A roller bearing at the free end of each vacuum pump rotor needs its outer ring held, so that it neither creeps nor shifts. There are two per pump, 800 a year.

Take the face of the bearing's boss as datum. The boss is 120 mm across and bored 85 mm. The outer ring's face lies 6.9 mm below the datum; it is flat from 73 to 83 mm diameter. Inside it the cage turns, up to 68 mm across.

The boss has four M6 threads on a 102 mm circle, 45° from horizontal. On the same circle, at both sides and at the bottom, 7 mm drains let oil out of the boss and must stay open. A splash disc turns 15.8 mm above the datum. The shaft slides in this bearing, so it brings no thrust. Oil mist, up to 80 °C.

The ring to be held is sunk in its bore, so a flat plate would not reach it. I turn a flange with a spigot from C45 tube and drill it.

The spigot is 7.2 mm long and the ring lies 6.9 mm deep. The flange therefore stands 0.3 mm off the boss, and the screws press on the bearing instead of closing on the boss. At 84.8 mm outside, the spigot enters the 85 mm bore freely. Its 76 mm inside clears the cage by 4 mm all round and still bears on a 3.5 mm wide band of the outer ring.

A 6 mm flange and 6 mm screw heads reach 12.3 mm above the boss, 3.5 mm short of the splash disc.

Eight 7 mm holes stand on the 102 mm circle, every 45°. Four take the screws and three lie over the drains, so the clamp fits in any of eight positions.

The model, in FreeCAD:

```python
"""Roller bearing clamp. z = 0 is the flange's underside, 0.3 above the boss's face; the spigot points down, to the bearing."""

from math import cos, radians, sin

import FreeCAD as App
import Part
from FreeCAD import Vector

DUCT_D = 7
CATCH_D = 78
BEARING_AT = 202
BEARING_D = 85
BALL_BEARING_W = 30.2
ROLLER_BEARING_W = 23
CLAMP_D = 122
CLAMP_T = 6
CLAMP_PCD = 102
ROLLER_END_AT = BEARING_AT + ROLLER_BEARING_W
BALL_END_AT = BEARING_AT + BALL_BEARING_W
CLAMP_SPIGOT = BALL_END_AT - ROLLER_END_AT


def polar(r, angle, z=0):
    return Vector(r * cos(radians(angle)), r * sin(radians(angle)), z)


def circle_of(d, n=4, start=45, z=0):
    return [polar(d / 2, start + k * 360 / n, z) for k in range(n)]


def annulus(outer, inner, height, z=0):
    base = Vector(0, 0, z)
    return Part.makeCylinder(outer / 2, height, base).cut(
        Part.makeCylinder(inner / 2, height, base))


spigot = CLAMP_SPIGOT

clamp = annulus(CLAMP_D, CATCH_D - 2, CLAMP_T)
if spigot:
    clamp = clamp.fuse(annulus(BEARING_D - 0.2, CATCH_D - 2, spigot, -spigot))
# for the screws, and between them for the oil
holes = [Part.makeCylinder(DUCT_D / 2, CLAMP_T + 2, p)
         for p in circle_of(CLAMP_PCD, 8, z=-1)]
clamp = clamp.cut(holes)

result = clamp
Part.show(result)
```
